Two of these upright plates hang under the pressing carriage of a tube bender and carry its roll shaft, each taking 7.5 kN upward. Measured from the shaft's axis, the underside of a 90 x 90 x 15 mm steel bridge lies 65 mm up, and a 20 mm guide pin crosses 50 mm up. The shaft runs in a bush of 23 mm outside diameter and 10 mm length, with a 30 mm flange, 1.5 mm thick, on the outer side. Across the machine, the roll ends 40 mm from the middle and the frame begins at 53 mm; lengthwise there is 55 mm free either side of the axis, and the bench is 47 mm below. Shaft and pin must line up through both plates. Yearly need: 4,000.

The 13 mm between roll and frame has to hold the plate, the bush's flange and some clearance. A 10 mm plate does that and, less a countersink, supports the bush over 8.5 mm, at 7,500/(23 × 8.5) = 38 MPa.

I use S355, which welds well, laser-cut to 90 mm wide to match the bridge. It ends 24 mm below the shaft, which leaves 12.5 mm of steel under the bush, and its lower corners have a 20 mm radius. The top edge meets the bridge's underside and is welded there.

Welding would pull finished holes out of line, so both are finished afterwards: 23 mm for the pressed bush and 20.25 mm for the pin. A 1.5 mm countersink on the outer side clears the bend under the bush's flange. The part is blackened after welding.

CAD program (CadQuery, mm):

```python
"""Cheek, drawn lying on its inner side: the origin is on the shaft's axis, +Y is up and +Z points outward."""

import cadquery as cq

CARRIAGE_W = 90
CHEEK_T = 10
CHEEK_DROP = 24
CHEEK_R = 20
BRIDGE_Z = 65
PIN_RISE = 50
PIN_HOLE = 20.25
BUSH_D = 23
BUSH_FLANGE_T = 1.5

cheek = (
    cq.Workplane("XY")
    .center(0, (BRIDGE_Z - CHEEK_DROP) / 2)
    .rect(CARRIAGE_W, BRIDGE_Z + CHEEK_DROP)
    .extrude(CHEEK_T)
    .edges("|Z")
    .edges("<Y")
    .fillet(CHEEK_R)
    .faces(">Z")
    .workplane(origin=(0, 0, CHEEK_T))
    .cskHole(BUSH_D, BUSH_D + 2 * BUSH_FLANGE_T, 90)
    .faces(">Z")
    .workplane(origin=(0, PIN_RISE, CHEEK_T))
    .hole(PIN_HOLE)
)

result = cheek
```
